We need a lug that joins three 300 kcmil copper cables, each about 16 mm across when bare, to one 800 A pole of a transfer switch.

Take the centre of its four M8 bolts, on the terminal's top face, as datum. The bolts form a 19 mm square and have 18 mm washers. The arc chute ends 19 mm inward. The clear cover lies 106 mm up and ends 83 mm outward.

At one end of the switch a load lug lies underneath. Its top is 13.5 mm below the datum from 51 mm outward, and slopes down at 45° to 21.5 mm below at 43 mm. Keep 25.4 mm of air to it.

Poles stand 95 mm apart. Electricians tighten the cables from between the poles, with cover and barriers off. A sensing lead needs an M4 screw on the side. The cabinet is indoors; terminals may rise 50 K. Quantity: 4,800 a year.

Three cables side by side would fill the room between poles that the tool needs. The bores are therefore stacked, 18 mm wide at 21 mm pitch. The lug is only 38 mm wide, and 57 mm remain to the next one for a stubby bit socket.

An M16 screw clamps each cable from the side. The bores lie 6 mm off the middle, which gives each screw 16 mm of thread and leaves a 4 mm wall opposite.

Beyond the palm the underside rises 13 mm on a 45° slope. That slope runs parallel to the load lug's bevel, 25.8 mm from it. A straight underside would come within 13.5 mm.

The palm's full section is 38 x 13 mm, or 800/494 = 1.6 A/mm². The barrel starts 27 mm out, so the outer washers lie flat, right up to its R8.5 fillet. The M4 thread sits in 8 mm of solid metal behind the bores. The lug is milled from 6061-T6 flat bar and tinned for its joints with copper.

The part in FreeCAD (millimetres):

```python
"""Source lug. A palm for four M8 screws (lug M8) and three bores above each other under a plain top. They are pinched from the side, with a stubby bit socket:
the barriers come away with the end cover, which leaves 57 between the lugs."""

import math

import FreeCAD as App
import Part
from FreeCAD import Vector

LUG_W, LUG_H, LUG_FROM, LUG_TO = 38, 79, 27, 77
LUG_PALM, LUG_PALM_T, LUG_BOLTS, LUG_SOLE, LUG_UNDER = 38, 13, 19, 28, 13
LUG_BORE, LUG_DEEP, LUG_PITCH, LUG_SCREW = 18, 42, 21, 16  # three cables of 300 kcmil
LUG_BORES = [(-6, (LUG_UNDER + LUG_H) / 2 + k * LUG_PITCH) for k in (-1, 0, 1)]
LUG_SCREW_Y = (LUG_FROM + LUG_TO) / 2
LUG_TAP_DEEP = 7
LUG_TAPS = {"Source lug": (-LUG_W / 2, 31.5, 35.5)}  # M4 for a sensing lead


def outline(x, points):
    """A polygon of (y, z) points at x; a corner with a third number is rounded to that radius."""
    vertices = [Vector(x, p[0], p[1]) for p in points]
    bends = []
    for i, p in enumerate(points):
        corner = vertices[i]
        if len(p) < 3:
            bends.append([corner])
            continue
        r = p[2]
        back = (vertices[i - 1] - corner).normalize()
        ahead = (vertices[(i + 1) % len(points)] - corner).normalize()
        angle = back.getAngle(ahead) / 2
        start = corner + back * (r / math.tan(angle))
        middle = corner + (back + ahead).normalize() * (r / math.sin(angle) - r)
        end = corner + ahead * (r / math.tan(angle))
        bends.append([start, middle, end])
    edges = []
    for i, bend in enumerate(bends):
        edges.append(Part.LineSegment(bends[i - 1][-1], bend[0]).toShape())
        if len(bend) == 3:
            edges.append(Part.Arc(*bend).toShape())
    return Part.Face(Part.Wire(edges))


def corners(across, along, about=(0, 0)):
    return [(about[0] + i * across / 2, about[1] + j * along / 2) for i in (-1, 1) for j in (-1, 1)]


PITCH = {3: 0.5, 4: 0.7, 5: 0.8, 6: 1, 8: 1.25, 10: 1.5, 16: 2, 20: 2.5}


def tapped(point, direction, d, deep):
    """The room of a blind thread, with the core hole two pitches deeper."""
    thread = Part.makeCylinder(d / 2, deep, point, direction)
    core = Part.makeCylinder((d - PITCH[d]) / 2, deep + 2 * PITCH[d], point, direction)
    return thread.fuse(core)


LUG_HOLES = corners(LUG_BOLTS, LUG_BOLTS)

half, tap = LUG_PALM / 2, LUG_TAPS["Source lug"]
profile = outline(-LUG_W / 2, [(-half, 0), (LUG_SOLE, 0, 5), (LUG_SOLE + LUG_UNDER, LUG_UNDER, 9), (LUG_TO, LUG_UNDER, 2), (LUG_TO, LUG_H, 2), (LUG_FROM, LUG_H, 2),
                               (LUG_FROM, LUG_PALM_T, 8.5), (-half, LUG_PALM_T, 0.5)])
lug = profile.extrude(Vector(LUG_W, 0, 0))

for x, z in LUG_BORES:
    lug = lug.cut(Part.makeCylinder(LUG_BORE / 2, LUG_DEEP, Vector(x, LUG_TO, z), Vector(0, -1, 0)))
for x, z in LUG_BORES:
    lug = lug.cut(Part.makeCylinder(LUG_SCREW / 2, LUG_W, Vector(x, LUG_SCREW_Y, z), Vector(1, 0, 0)))
lug = lug.cut(tapped(Vector(*tap), Vector(1, 0, 0), 4, LUG_TAP_DEEP))
for x, y in LUG_HOLES:
    lug = lug.cut(Part.makeCylinder(8.4 / 2, LUG_PALM_T + 2, Vector(x, y, -1)))

result = lug
Part.show(result)
```
